A door closer's aluminium body is held by four screws whose heads lie in its front face. This part hides them and gives the body a clean white front.
- It slides in from the end along a groove 210 mm long. The groove is 53.2 mm wide at its floor and narrows evenly to 51 mm at the body's face, 1.5 mm above.
- It must lie flush with that face.
- On the groove's centreline, 8 mm from one end, the floor has a conical dimple, 5 mm wide and 2.5 mm deep, to locate the plate.
- A fitter slides it aside by hand to reach the screws and one valve, and pushes it back.
- Service from −30 to +50 °C; no load but handling.
- 100,000 a year.

At this volume an ABS moulding, white right through, needs no painting and can carry its own catch. The plate is 1.5 mm thick, so it fills the groove to the face. Its foot is 52 mm wide, 0.5 mm a side more than the opening, so the lips hold it in. The edges slope with the groove and leave 0.2 to 0.3 mm at each lip. From 20 to 50 °C the plate outgrows the aluminium by only about 0.1 mm across, so it still slides.

A rib under one end, 0.9 mm wide and 1.2 mm deep, drops into the dimple. Both its ends slope at 45 degrees, so a push in either direction bows the thin plate over the catch, and no tool is needed. The gate goes in the middle of an edge, where the lip covers its mark.

The part in FreeCAD (millimetres):

```python
"""Front plate."""

import FreeCAD as App
import Part
from FreeCAD import Vector

LENGTH = 210
END = LENGTH / 2
PLATE_T, PLATE_EDGE, PLATE_PLAY, LIP_Y, DOVETAIL = 1.5, 0.5, 0.6, 25.5, 1.1  # the front plate slides under two lips
CATCH_X, CATCH_D, CATCH_H, CATCH_W = -97, 5, 1.2, 0.9  # a ramped rib under the plate clicks into a dimple


def prism(points, direction):
    wire = Part.makePolygon(points + points[:1])
    return Part.Face(wire).extrude(direction)


top, foot = LIP_Y - 0.3, LIP_Y + DOVETAIL - PLATE_PLAY
section = [(-foot, 0), (foot, 0), (foot, PLATE_EDGE), (top, PLATE_T), (-top, PLATE_T), (-foot, PLATE_EDGE)]
plate = prism([Vector(-END, y, z) for y, z in section], Vector(LENGTH, 0, 0))

half = (CATCH_D - 0.2) / 2
section = [(-half, 0), (half, 0), (half - CATCH_H, -CATCH_H), (CATCH_H - half, -CATCH_H)]
catch = prism([Vector(CATCH_X + x, -CATCH_W / 2, z) for x, z in section], Vector(0, CATCH_W, 0))

result = plate.fuse(catch).removeSplitter()
Part.show(result)
```
